Seals a small flat cover over a cable cabinet.

- Datum: middle of the doorway, which is 160 x 180 mm with 15 mm corner radii.
- Cover: flat steel sheet, 200 x 220 mm, corners rounded to 10 mm.
- Four M5 screws at x = ±90, y = ±100. Each clamps on a steel ring of 10 mm outside diameter and 2 mm height, which has to stay with the cover when it comes off.
- The wall's painted face is flat. The tapped holes for the screws go through the wall into the cabinet, and medium thread locker seals them.
- Dust and coolant mist, IP54, 10 to 35 °C. The cover is opened for service and must seal again.
- 200 a year.

The rings fix the gap at 2 mm. Closed-cell EPDM foam of 3 mm is squeezed by a third there, enough to follow paint and slight waves, while the rings keep the screws from crushing it. Closed cells don't soak up water-based coolant, but EPDM swells in mineral oil, so its life in the mist is to be tested.

It is cut from self-adhesive sheet in one piece, so there is no joint to leak, and it sticks to the cover rather than the wall. The outline follows the cover and the opening follows the doorway, which leaves a band 20 mm wide.

Each ring sits in a 10.1 mm hole, bonded in, so it can't drop out during service. The holes lie out in the corners: about 15 mm of foam runs unbroken between each one and the doorway, so water that spreads under the cover from a screw still meets a seal. Water can also follow the thread through the wall, past the foam. Only the thread locker stops it there, so it has to be renewed each time the cover goes back on. Outside the hole 5 mm is left, enough to hold the ring.

CAD program (CadQuery, mm):

```python
"""Corner gasket."""

import cadquery as cq

FOAM_T = 3
SPACERS = {5: (5.3, 10), 6: (6.4, 11), 8: (8.4, 13)}  # steel rings on which the screws clamp, bonded into the gasket
SLIDE = 0.1


def grid(xs, ys):
    return [(x, y) for y in ys for x in xs]


def both(size):
    return -size, size


OPENING_LAP = 20
CORNER_W = 160
CORNER_H = 180
CORNER_SCREWS = grid(both((CORNER_W + OPENING_LAP) / 2), both((CORNER_H + OPENING_LAP) / 2))

CORNER_COVER = (CORNER_W + 2 * OPENING_LAP, CORNER_H + 2 * OPENING_LAP)
outside = cq.Workplane("XY").rect(*CORNER_COVER).extrude(FOAM_T).edges("|Z").fillet(10)
opening = cq.Workplane("XY").rect(CORNER_W, CORNER_H).extrude(FOAM_T).edges("|Z").fillet(15)
size = 5

foam = (
    outside.cut(opening)
    .faces(">Z")
    .workplane(origin=(0, 0, FOAM_T))
    .pushPoints(CORNER_SCREWS)
    .hole(SPACERS[size][1] + SLIDE)
)

result = foam
```
